Twelve cables and hoses pass through the hollow drive shaft of a robot's forearm joint. The shaft spins at up to 3,750 rpm, and they must never touch it. Design the tube that shields them; 300 are needed a year.

Distances run backward along the joint's axis from a shoulder in the forearm's collar:

- 0 to 12 mm: seat in the collar, which holds the tube and turns with the forearm.
- 13 to 233 mm: the spinning shaft. Its bore is 29 mm up to 72.5 mm, then 43 mm.
- 232 to 236.5 mm: a plain plastic bush that stands still and ends in a lip. The tube turns in it at up to 75 rpm.

Collar and bush are bored to suit the tube, and their rounded lips match its bore. The lines total 242 mm² in section and should fill about half the bore, so that they can twist. The space is dry.

The 29 mm bore sets the outside. A 28 mm tube leaves 0.5 mm all round, which is enough because both ends are held. A wall of 1.5 mm gives a 25 mm bore, 491 mm², and the lines fill 49 % of it. A 2 mm wall would raise that to 54 %.

Nothing else is asked of the shape, so it is drawn 6061 tube, sawn to length. The collar and the bush cover both ends, and the cables bend over their lips and not over a sawn edge.

At 236 mm long, the tube sits against the collar's shoulder, is glued over 12 mm, and enters the bush by 4 mm. It stops 0.5 mm short of the bush's lip. Warming by 40 °C lengthens it by only 0.2 mm, so it can't push the bush out.

The part in CadQuery (millimetres):

```python
"""J4 guide tube."""

import cadquery as cq

J4_TUBE = (28, 1.5, 236)


def guide_tube(outside, wall, length):
    """Keeps the cables off a spinning hollow shaft."""
    return (
        cq.Workplane("XY")
        .circle(outside / 2)
        .circle(outside / 2 - wall)
        .extrude(length)
    )


result = guide_tube(*J4_TUBE)
```
